One pole of a connector that joins stacked battery modules when one is lowered onto another. Lengths count from the floor of the plastic housing from which the pin stands.

- Carries 40 A continuously into a louvred spring band made for a 5.7 mm pin.
- When mated, the band's narrow waist is 10.7 mm from the floor and its far end 13.7 mm.
- An earth pin beside it is 18.5 mm long and must touch at least 2 mm earlier.
- Behind the floor, the housing holds it in a boss 8 mm deep and 12.4 mm across.
- A cable lug is screwed to its back with an M5 x 10 screw: lug up to 2 mm, washer 1.2 (11 mm across), head 5. All must stay within barriers that end 28 mm behind the floor.
- Tightening must not turn it, nor mating push it back.
- 60,000 a year.

Length is the first decision, because two neighbours limit it. At 15.5 mm the pin passes the band's waist by 4.8 mm, and the earth pin still leads by 3 mm.

The pin is turned from C360 brass, which machines quickly, and plated with gold over nickel for the sliding contact. At 5.7 mm diameter it has 25.5 mm2, so 40 A is 1.6 A/mm2. A 1.5 mm radius at the tip opens the band gently.

- The seat in the boss is 9 mm across and 8 long. It is knurled against turning and has a 7.5 mm neck, 2 mm wide, that locks it lengthwise in the plastic.
- Behind it a 10.5 mm shank gives the lug a broad face 19.5 mm from the floor. With a lug 2 mm thick, the screw's head then ends at 27.7 mm, 0.3 mm inside the barriers. A face at 20 mm would put it at 28.2 mm, 0.2 mm outside them.
- The back is drilled 12.5 mm deep and tapped M5 for 10 mm. The drill stops 1 mm short of the neck.

The part in CadQuery (millimetres):

```python
"""Power pin."""

import cadquery as cq

PIN_D = 5.7
PIN_TIP_R = 1.5
PIN_L = 15.5
SEAT_D = 9
SEAT_L = 8
SHANK_D = 10.5
SHANK_L = 19.5  # keeps the lug screw's head within the barriers
NECK_D = 7.5
NECK_ZS = (-6, -4)
LUG_THREAD, LUG_DRILL = 10, 12.5  # M5 in each contact's back


def contact(d, length):
    """Shank, knurled seat and nose. The housing locks in the knurl and in the neck across it."""
    shank, seat, neck, (low, high) = SHANK_D / 2, SEAT_D / 2, NECK_D / 2, NECK_ZS
    return (
        cq.Workplane("XZ")
        .polyline([
            (0, -SHANK_L), (shank, -SHANK_L), (shank, -SEAT_L), (seat, -SEAT_L),
            (seat, low), (neck, low), (neck, high), (seat, high),
            (seat, 0), (d / 2, 0), (d / 2, length), (0, length),
        ])
        .close()
        .revolve(360, (0, 0), (0, 1))
    )


def tapped_contact(d, length):
    return (
        contact(d, length)
        .faces("<Z").workplane()
        .cboreHole(2 * 2.1, 2 * 2.5, LUG_THREAD, LUG_DRILL)
    )


result = tapped_contact(PIN_D, PIN_L).faces(">Z").edges().fillet(PIN_TIP_R)
```
